- One of two blades on a survey drone's anticlockwise rotor. The two together give 40 N of lift at 4,300 rpm for no more than 1.15 N m.
- It swings freely on its pivot, over 90° each way, so that the drone can be packed.
- Pivot: 20 mm from the rotor axis, on a fixed steel sleeve of 6 mm diameter.
- Between the thrust washer above and the hub plate below there is 8.4 mm. A wave spring, 1.6 mm free, shares that space and gives light friction.
- The next rotor's axis is 586 mm away and its disc is the same size.
- Rain, grit, sun. Crews replace blades in the field.
- 32,000 a year, all alike in balance.

Hover power falls as the disc grows, so I use most of the 586 mm between rotors: 533 mm across, which leaves 53 mm between tips. With 254 mm of pitch the blade advances 18 m/s at 4,300 rpm, against about 8.6 m/s of air drawn through the disc at 40 N. That leaves the sections a useful angle of attack.

Moulding in glass-filled nylon makes every blade alike. The twist follows the pitch, from 24° at 90 mm radius to about 9° at the tip. The chord is widest at 90 mm radius, where it is 48 mm, and narrows to 9 mm at the tip. The edges keep a land about 0.9 mm thick so that they fill.

The root carries the load, so the section widens straight from the boss and is 5.6 mm thick there. I estimate 32 MPa at full thrust, still to be tested. The boss is 7.8 mm high, which leaves 0.6 mm for the spring, and its 6.2 mm bore turns on the sleeve.

CAD program (CadQuery, mm):

```python
"""Blade CCW. The origin is on the pivot's axis, halfway up the boss; x runs out to the tip, z up. The radii in BLADE count from the rotor's axis."""

import math
import cadquery as cq

PROP_D = 533
PROP_PITCH = 254
PIVOT_R = 20
PIVOT_D = 6
ROOT_T = 7.8
BLADE = [  # radius, chord, thickness, share of the pitch angle, height of the middle
    (21, 16.4, 5.7, 0, 0), (34, 30, 5.6, 0.1, 0), (48, 40, 5.2, 0.55, -2), (66, 47, 4.5, 0.92, -5), (90, 48, 3.8, 1, -3.5), (125, 42, 3.2, 1, -1),
    (165, 35, 2.7, 1, 1), (205, 28, 2.2, 1, 2), (240, 21, 1.8, 1, 2.5), (256, 16, 1.5, 1, 2.5), (PROP_D / 2, 9, 1.2, 1, 2.5)]


def sin(degrees):
    return math.sin(math.radians(degrees))


def cos(degrees):
    return math.cos(math.radians(degrees))


def blade_sections():
    """Each section's plane, whose x runs along the chord to the leading edge, with its chord and thickness."""
    for radius, chord, thickness, share, height in BLADE:
        angle = share * math.degrees(math.atan(PROP_PITCH / (2 * math.pi * radius)))
        yield cq.Plane((radius - PIVOT_R, 0, height), (0, cos(angle), sin(angle)), (1, 0, 0)), chord, thickness, share


def airfoil(chord, thickness, camber):
    land, stations = 0.45, ((0, 0), (0.04, 0.45), (0.14, 0.83), (0.32, 1), (0.55, 0.83), (0.8, 0.43), (1, 0))
    upper, lower = (
        [cq.Vector(chord * (0.5 - u), 4 * camber * chord * u * (1 - u) + side * (land + full * (thickness / 2 - land)), 0) for u, full in stations]
        for side in (1, -1))
    steps = [math.sqrt(u) for u, _ in stations]
    return cq.Wire.assembleEdges([
        cq.Edge.makeSpline(upper, parameters=steps),
        cq.Edge.makeLine(upper[-1], lower[-1]),
        cq.Edge.makeSpline(lower, parameters=steps),
        cq.Edge.makeLine(lower[0], upper[0])])


blade = cq.Solid.makeLoft([
    airfoil(chord, thickness, 0.03 * share).moved(cq.Location(plane))
    for plane, chord, thickness, share in blade_sections()])

boss = (
    cq.Workplane("XZ")
    .polyline([(0, -ROOT_T / 2), (6.2, -ROOT_T / 2), (8.4, -2.4), (8.6, 0), (8.4, 2.4), (6.2, ROOT_T / 2), (0, ROOT_T / 2)])
    .close()
    .revolve(360, (0, 0, 0), (0, 1, 0))
    .rotate((0, 0, 0), (0, 0, 1), 180)
)

bore = cq.Workplane("XY").circle((PIVOT_D + 0.2) / 2).extrude(ROOT_T, both=True)

result = cq.Workplane(obj=blade).union(boss).cut(bore)
```
